- Finger knob at the end of a micrometer; the user turns it until its ratchet slips.
- Datum: shoulder of the stud that it turns on; distances run rearward.
- Stud: 8.5 mm neck to 3.4, 7.1 mm spigot to 4.8, 3.1 mm journal from 11.7 to 16.4.
- A toothed ring, 7.03 mm across, is fixed in the knob from 12.5 to 14.8.
- A like ring slides ahead of it, from 10.2 to 12.5, and moves up to 1.5 mm forward; ahead of that is a 6 mm spring.
- A screw tightened on the stud's end at 16.4 keeps the knob on. Its head is 4 mm across and 1.6 mm high and should not stand out.
- Load: 4 N·mm of torque, 3.1 N thrust to the rear.
- Oily fingers. 3,000 a year.

Torque is tiny, so the knob can be slim: 9.3 mm at the front, tapering to 8.7 mm, and 14.8 mm long. Twenty flutes along the axis, 0.2 mm deep, give oily fingers a hold and leave about 0.7 mm of wall over the bore.

It starts 0.2 mm behind the stud's neck, so it doesn't rub there. The 7.2 mm bore runs on the spigot and clears the sliding ring. At its end it narrows to 7.0 mm over 1.5 mm, where the fixed ring is pressed in.

A 1.6 mm wall with a 3.2 mm hole runs on the journal and takes the spring's thrust against the screw head. The head sits in a recess 4.5 mm wide and 2 mm deep, below the end face. The knob is turned from free-cutting steel, fluted on an indexer and plated.

The model, in FreeCAD:

```python
"""Ratchet knob. Its front end is at z = 0, 3.6 mm behind the stud's shoulder; z runs rearward."""

import FreeCAD as App
import Part
from FreeCAD import Vector

EDGE, LEAD_IN = 0.2, 0.4
KNOB_D, KNOB_TIP_D, KNOB_L, KNOB_BAND, KNOB_ROUND = 9.3, 8.7, 14.8, 1.8, 0.8
FLUTES, FLUTE_D, FLUTE_DEPTH = 20, 1, 0.2
KNOB_BORE, KNOB_FLOOR, KNOB_WALL, KNOB_HOLE, KNOB_RECESS = 7.2, 11.2, 1.6, 3.2, 4.5
RING_D = 7
RING_SEAT = 1.5

ORIGIN, Z_AXIS = Vector(0, 0, 0), Vector(0, 0, 1)


def turned(*outline):
    """A solid about Z from its half section: (diameter, z) corners."""
    points = [Vector(d / 2, 0, z) for d, z in outline]
    return Part.Face(Part.makePolygon(points + points[:1])).revolve(ORIGIN, Z_AXIS, 360)


def flute_axis():
    """The two ends of a flute's centre line: (radius, z)."""
    taper = (KNOB_TIP_D - KNOB_D) / 2 / (KNOB_L - KNOB_BAND)
    return [(KNOB_D / 2 + taper * (z - KNOB_BAND) + FLUTE_D / 2 - FLUTE_DEPTH, z) for z in (KNOB_BAND + FLUTE_D / 2, KNOB_L)]


seat, wall = KNOB_FLOOR - RING_SEAT, KNOB_FLOOR + KNOB_WALL
(r0, z0), (r1, z1) = flute_axis()
start, direction = Vector(r0, 0, z0), Vector(r1 - r0, 0, z1 - z0)
flute = Part.makeCylinder(FLUTE_D / 2, KNOB_L, start, direction).fuse(
    Part.makeSphere(FLUTE_D / 2, start, direction)
)
flutes = [flute.rotated(ORIGIN, Z_AXIS, i * 360 / FLUTES) for i in range(FLUTES)]

# The seam lies midway between two flutes
knob = turned((0, 0), (KNOB_D, 0), (KNOB_D, KNOB_BAND), (KNOB_TIP_D, KNOB_L), (0, KNOB_L))
knob = knob.rotated(ORIGIN, Z_AXIS, 180 / FLUTES)
knob = knob.makeFillet(KNOB_ROUND, [e for e in knob.Edges if e.CenterOfMass.z > KNOB_L - 0.001])
knob = knob.makeChamfer(EDGE, [e for e in knob.Edges if e.CenterOfMass.z < 0.001])

bore = turned((0, 0), (KNOB_BORE, 0), (KNOB_BORE, seat - LEAD_IN), (RING_D, seat), (RING_D, KNOB_FLOOR), (KNOB_HOLE, KNOB_FLOOR), (KNOB_HOLE, wall),
              (KNOB_RECESS, wall), (KNOB_RECESS, KNOB_L), (0, KNOB_L))

result = knob.cut(bore).cut(flutes)
Part.show(result)
```
